- The pallet stands on two of these, one on each side of a shuttle's lifting deck. 400 a year.
- It lies on a flat land, from 344 to 445 mm off the deck's centre line, backed by a steel bar from 350 to 440.
- The deck ends 545 from its middle; beyond 360 off the centre line its ends sweep back, by 47 over the next 100.
- Each strip takes 7.4 kN from a wooden pallet 1,000 long. A bump slows the pallet at 3.4 m/s², and it must not slide.
- Above the land, 12 mm is free under a sagging pallet.
- Dry and dusty, 5 to 40 °C.

To hold the pallet at 3.4 m/s² the surface needs a friction of 3.4 / 9.81 = 0.35. Painted steel under dusty wood can't be trusted for that; rubber should manage, to be tested on worn pallets.

I take NBR sheet of 3 mm. The pressure is low, 7.4 kN on about 90 x 1,000, or 0.08 MPa, so more thickness would only use up the room under the pallet, of which 9 mm remains. The width of 90 matches the bar, so the weight goes straight down into it.

The ends are cut aslant, 45 over the width, to follow the swept corners: 1,070 long on the inner edge, 980 on the outer. They stay at least 10 mm inside the deck's edge, where they won't be peeled off. Cutting from sheet needs no tool, and the strip is bonded on.

CAD program (build123d, mm):

```python
"""Grip strip. x = 0 is its own middle, 397 off the deck's centre line, with +x outward; y = 0 is the deck's middle, z = 0 the land. The other side's is the same, turned half round."""

from build123d import *

STRIP_W = 90
STRIP_T = 3
STRIP_INNER_Y = 535
STRIP_OUTER_Y = 490


def outline(*corners):
    """A face through corners (x, y) or (x, y, radius)."""
    with BuildSketch() as flat:
        with BuildLine():
            Polyline(*[corner[:2] for corner in corners], close=True)
        make_face()
        for x, y, radius in (corner for corner in corners if len(corner) == 3):
            fillet(flat.vertices().sort_by_distance((x, y, 0))[0], radius)
    face = flat.sketch.face()
    return face if face.normal_at().Z > 0 else -face


with BuildPart() as strip:
    with BuildSketch():
        add(outline((-STRIP_W / 2, -STRIP_INNER_Y), (STRIP_W / 2, -STRIP_OUTER_Y), (STRIP_W / 2, STRIP_OUTER_Y), (-STRIP_W / 2, STRIP_INNER_Y)))
    extrude(amount=STRIP_T)

result = strip.part
```
